The rod links the piston of an air gripper to its two fingers. Measure everything rearward from the axis of the cross pin that drives them, with the piston fully back.

The cross pin is a hardened 3 m6 × 8 dowel. Two finger forks, together 4.2 mm thick, straddle it at mid-length and reach 2 mm past it. As they swing, they come back to 4.4 inside the head. The front end moves in a slot 9.6 mm wide and a round recess of 9.4 mm whose floor is at 6.5. A lip seal for a 6 mm rod begins at 7.3, and a 6 mm guide bush runs from 9.5 to 13.5. The piston seats at 21.7 on a 6 H7 pilot 2.6 mm deep; its M3 screw reaches 4 mm into the rod.

The stroke is 4.6 mm forward. Loads are 140 N push, 121 N pull and, with one finger jammed, 38 N sideways at the pin. Air is filtered but may be damp. Yearly need: 2,000.

Damp air and a sliding seal call for a smooth rod that does not rust, so I turn it from 303 stainless and grind the shank to 5.96 mm. The grinding wheel runs out in a neck 5.6 mm in diameter, 6 to 7 mm behind the pin, which stays ahead of the seal.

The head is 9 mm round, to enter the 9.4 mm recess. A 4.7 mm slot takes both forks, and its floor, 4.7 mm behind the pin, clears their swing. Two flats 8 mm apart lie flush with the dowel's ends and give the press an anvil face and a punch face. That leaves cheeks of 1.65 mm, and the dowel is pressed into 2.99 mm holes in them. A forked steel packer must fill the slot during pressing, or the cheek under the punch can bend inward. At 140 N, shared by both fingers, each cheek carries 70 / (3 × 1.35) = 17 MPa past the lead-in. With one finger jammed, its fork alone loads the pin with √(140² + 38²) = 145 N, 1.1 mm off the middle. The cheeks bear 3.03 mm either side of the middle, so the nearer one takes 145 × (3.03 + 1.1) / 6.06 = 99 N, or 24 MPa, well under the 190 MPa at which 303 may yield.

The rear end is square, so the push goes straight into the piston's seat. The M3 thread is full for 5 mm, 1 mm more than the screw reaches, so the screw clamps before it bottoms.

CAD program (CadQuery, mm):

```python
"""Piston rod."""

from math import radians, tan
import cadquery as cq

M3 = (3, 0.5, 2.5)
TAP_LEAD = 1.5  # pitches by which a bottoming tap (form E) goes past the full thread
TAP_RUNOUT = 1.5  # pitches of drilled hole under the tap
PIVOT_X, PIVOT_Z = 8.8, 12.5
ROD_SEAL_W = 2
ROD_SEAL_X = 17.3
SEAL_FLOAT = 0.2  # its pocket is this much deeper than the lip seal
BUSH_L = 4
STROKE = 4.6
BREAK = 0.2  # edge break
LEAD = 0.3  # lead-in chamfer
CLOSED_ANGLE = 5.5
DRIVE_L = 8
DRIVE_HOLE = 2.99
BUMPER_T = 1
PILOT_DEPTH = 2.6  # the rod's end seats on the pilot's floor
DRIVE_X = round(PIVOT_X + PIVOT_Z * tan(radians(CLOSED_ANGLE)), 2)
BUSH_X = ROD_SEAL_X + ROD_SEAL_W + SEAL_FLOAT
BUMPER_X = BUSH_X + BUSH_L + STROKE
PISTON_X = BUMPER_X + BUMPER_T
ROD_D = 5.96
HEAD_D, HEAD_FRONT, HEAD_BACK = 9, 3, 6  # its two flats lie flush with the ends of the drive pin
CLEVIS_W, CLEVIS_FLOOR = 4.7, 4.7
NECK_D, NECK_W = 5.6, 1  # run-out for the grinding wheel; it stays ahead of seal and bush
ROD_THREAD = 5  # full thread
ROD_END = PISTON_X + PILOT_DEPTH - DRIVE_X


def tapped_depth(thread, depth):
    """Depth of the tap's tip for a full thread of that depth."""
    return depth + TAP_LEAD * thread[1]


def drilled_depth(thread, depth):
    """Depth of the flat-bottomed tap drill under a blind thread."""
    return round(tapped_depth(thread, depth) + TAP_RUNOUT * thread[1], 2)


def lead_length(radial):
    """Length of a 30 degree lead-in."""
    return radial / tan(radians(30))


def round_piece(*points):
    """Round piece from (radius, z) corners, revolved about z."""
    return cq.Workplane("XZ").polyline(points).close().revolve(360, (0, 0), (0, 1))


def blind_thread(thread, depth, countersink):
    """The room of a countersunk blind thread, down from z = 0."""
    major, core = thread[0] / 2, thread[2] / 2
    tapped, drilled = tapped_depth(thread, depth), drilled_depth(thread, depth)
    return round_piece((0, 0), (countersink / 2, 0), (major, major - countersink / 2), (major, -tapped), (core, -tapped),
                       (core, -drilled), (0, -drilled))


head, rod, neck = HEAD_D / 2, ROD_D / 2, NECK_D / 2
thread = blind_thread(M3, ROD_THREAD, M3[0] + BREAK)
piston_rod = round_piece((0, -HEAD_FRONT), (head - LEAD, -HEAD_FRONT), (head, LEAD - HEAD_FRONT), (head, HEAD_BACK - BREAK),
                         (head - BREAK, HEAD_BACK), (neck, HEAD_BACK), (neck, HEAD_BACK + NECK_W), (rod, HEAD_BACK + NECK_W),
                         (rod, ROD_END - lead_length(LEAD)), (rod - LEAD, ROD_END), (0, ROD_END))

# Slot for both forks
slot = (
    cq.Workplane("XY", origin=(0, 0, -HEAD_FRONT))
    .box(2 * HEAD_D, CLEVIS_W, CLEVIS_FLOOR + HEAD_FRONT, centered=(True, True, False))
)
piston_rod = piston_rod.cut(slot)

# Flats for anvil and punch, and the drive pin's hole with a lead-in on each
piston_rod = piston_rod.intersect(cq.Workplane("XY").box(2 * HEAD_D, DRIVE_L, 3 * ROD_END))
for flat in ("<Y", ">Y"):
    piston_rod = (
        piston_rod.faces(flat).workplane(origin=(0, 0, 0))
        .cskHole(DRIVE_HOLE, DRIVE_HOLE + 2 * LEAD, 90, depth=DRIVE_L / 2)
    )

piston_rod = piston_rod.cut(thread.translate((0, 0, ROD_END)))

result = piston_rod
```
